A control panel that hangs on a cryopump has a flat drop-down cover over its keys. Technicians in gloves open it in a dim service bay, and need something to take hold of near the cover's free edge.

- One gloved fingertip hooks behind it and pulls straight out, with 8 N at most.
- It sits on the front of the cover, a 1.5 mm aluminium sheet painted pale grey. A 1 mm steel catch plate lies against the sheet's back.
- Two 2 mm holes, 38 mm apart, pass through both sheets. Whatever holds the part there must hold the catch plate too.
- With the cover shut, 5 mm is free behind the catch plate at the holes. In front of the cover there is 23 mm.
- A 50 N knock, square to the cover, may land on the middle of this part and must not leave it bent.
- Room air, 0 to 50 °C; wiped with dilute isopropanol.
- 2,000 a year, one per panel.

A fingertip needs a bar to hook, and the holes ask for two feet 38 mm apart. One piece of wire gives both with two bends and no mould. It is 3.2 mm mild steel, painted dark red against rust and to show on the pale cover.

The knock sets the least diameter. Taken as a simple beam, the bar sees 50 x 38 / 4 = 475 N mm, or 148 MPa, against a yield of 235. In 2.5 mm wire the same sum gives 310 MPa.

The bar's centre stands 20 mm out, leaving 18.4 mm behind it for the fingertip. A man's fingertip is some 13 mm thick, and 15 mm in a work glove. With the centre at 10.5 mm the gap would be 8.9 mm, about 6 mm short. The bar's front is at 21.6 mm, within the 23 mm that is free. That grip has to be tried in gloves.

Each foot is tapped M1.6, since the screw must pass a 2 mm hole from behind. A 5 mm screw crosses 2.5 mm of sheet and enters the foot by 2.5 mm. The thread is 4 mm deep in a 5 mm drilled hole, with 0.8 mm of steel round it. Bends of 1.6 mm inside radius keep the legs straight for 16.8 mm, so the drill stops short of the curve.

CAD program (build123d, mm):

```python
"""Pull."""

from build123d import *

M1_6 = (1.6, 0.35)
PULL_D = 3.2
PULL_SPAN = 38
PULL_OUT = 20
PULL_R = 3.2
PULL_TAP = 4
PULL_DRILL = (1.25, 5)

half = PULL_SPAN / 2
with BuildPart() as pull:
    with BuildLine(Plane.XZ):
        FilletPolyline((-half, 0), (-half, PULL_OUT), (half, PULL_OUT), (half, 0), radius=PULL_R)
    with BuildSketch(), Locations((-half, 0)):
        Circle(PULL_D / 2)
    sweep()
    with GridLocations(PULL_SPAN, 0, 2, 1):  # both ends tapped M1.6
        Hole(PULL_DRILL[0] / 2, PULL_DRILL[1])
        Hole(M1_6[0] / 2, PULL_TAP)

result = pull.part
```
